Two 12 mm webs, 206 mm apart inside, form a box girder of a rail cart, and this part closes the box from below between the wheel bays. Measured from the girder's middle, the webs' lower edge is level out to 1,650 mm each way, drops 113 mm by 1,840 mm, and is level again up to the bulkhead faces at 2,210 mm. At the middle the girder is 327 mm deep, with a 20 mm top flange whose centre lies 20 mm below the webs' upper edge, and it must carry a bending moment of 96 kN m. All seams to the webs have to be made from outside, because the box is already closed on its other sides. Forty are needed a year, for dry indoor use.

The part is the girder's tension flange, so its area matters most. A strip 204 mm wide and 20 mm thick has 4,080 mm². Its centre lies 287 mm from that of the top flange. If the flanges alone took the moment, the force would be 96/0.287 = 334 kN and the stress 82 MPa, which S355 carries easily.

I set the strip 10 mm in from the webs' edges. That leaves a ledge on each side for a fillet weld from below. The strip follows the step in the webs with four bends of about 31 degrees, and the bend lines are shifted 3 mm outward so that the 10 mm ledge stays even along the slopes.

It is laser-cut flat and folded on a press brake, with a 60 mm inside radius, three times the thickness. Two and a half times, or 50 mm, would be enough for folding, but not for the seams to the webs, which run across the bends: at that radius EN 1993-1-8 allows welding on cold-bent plate only up to 12 mm thick, and this is 20 mm. At three times the thickness it allows 24 mm in aluminium-killed steel, so the plate is aluminium-killed S355J2. At the bends the ledge is 10 to 11 mm. One folded strip avoids butt welds across a tension flange. The opening is 206 mm wide between the webs and 4,420 mm long between the bulkheads, and a strip of just that size would have no play and couldn't be relied on to go in from below. So it is cut 204 mm wide and to a folded length of 4,416 mm, which leaves 1 mm at each web and 2 mm at each bulkhead for the seams to bridge. Where folding makes the edges bulge at the bends, they are ground flush.

The part in OpenSCAD (millimetres):

```openscad
// Mid flange.

$fn = 96;

RAIL_H = 107;
GIRDER_W = 230;
WEB_T = 12;
BELLY_Z = RAIL_H + 50;
WAIST_Z = 270;
WAIST_X = 1650;
BELLY_IN = 1840;
FLANGE_T = 20;
FLANGE_R = 60;  // three thicknesses, for the seams across the bends; aluminium-killed S355J2
INNER_W = GIRDER_W - 2 * WEB_T;
BAY_HALF = 230;
BULKHEAD_T = 10;
// room at each side and each end, so that the folded strip goes in from below
WEB_GAP = 1;
BULKHEAD_GAP = 2;
AXLE_X = 2450;

function unit(v) = v / norm(v);

// Points of the arc that rounds the corner at b.
function corner_arc(a, b, c, radius) =
    let (
        u = unit(a - b),
        v = unit(c - b),
        half = acos(u * v) / 2,
        centre = b + unit(u + v) * radius / sin(half),
        start = b + u * radius / tan(half) - centre,
        from = atan2(start[1], start[0]),
        sweep = (cross(u, v) < 0 ? 1 : -1) * (180 - 2 * half),
        steps = ceil($fn * abs(sweep) / 360)
    )
    [for (i = [0 : steps])
        let (angle = from + sweep * i / steps)
        centre + radius * [cos(angle), sin(angle)]];

// A face through corners [x, y, radius].
module outline(corners) {
    n = len(corners);
    points = [for (c = corners) [c[0], c[1]]];
    polygon([for (k = [0 : n - 1])
        each corners[k][2] > 0
            ? corner_arc(points[(k + n - 1) % n], points[k], points[(k + 1) % n], corners[k][2])
            : [points[k]]]);
}

// The corners of a symmetric outline from those of its right half.
function both_sides(half) = concat(
    [for (i = [len(half) - 1 : -1 : 0]) [-half[i][0], half[i][1]]],
    half
);

// Section of a bent plate: path follows one face, the metal lies to its left, r is the inside radius.
module folded(path, t, r) {
    last = len(path) - 1;
    ways = [for (k = [0 : last - 1]) unit(path[k + 1] - path[k])];
    near = [for (k = [0 : last])
        let (turn = k == 0 || k == last ? 0 : cross(ways[k - 1], ways[k]))
        [path[k][0], path[k][1], turn == 0 ? 0 : turn > 0 ? r + t : r]];
    far = [for (k = [last : -1 : 0])
        let (
            before = ways[max(k - 1, 0)],
            after = ways[min(k, last - 1)],
            way = before + after,
            q = path[k] + [-way[1], way[0]] * t / (1 + before * after),
            turn = cross(before, after)
        )
        [q[0], q[1], k == 0 || k == last || turn == 0 ? 0 : turn > 0 ? r : r + t]];
    outline(concat(near, far));
}

MID_FLANGE_PATH = both_sides([
    [WAIST_X + 3, 0],
    [BELLY_IN + 3, BELLY_Z - WAIST_Z],
    [AXLE_X - BAY_HALF - BULKHEAD_T - BULKHEAD_GAP, BELLY_Z - WAIST_Z]
]);

rotate([90, 0, 0])
    linear_extrude(height = INNER_W - 2 * WEB_GAP, center = true)
        folded(MID_FLANGE_PATH, FLANGE_T, FLANGE_R);
```
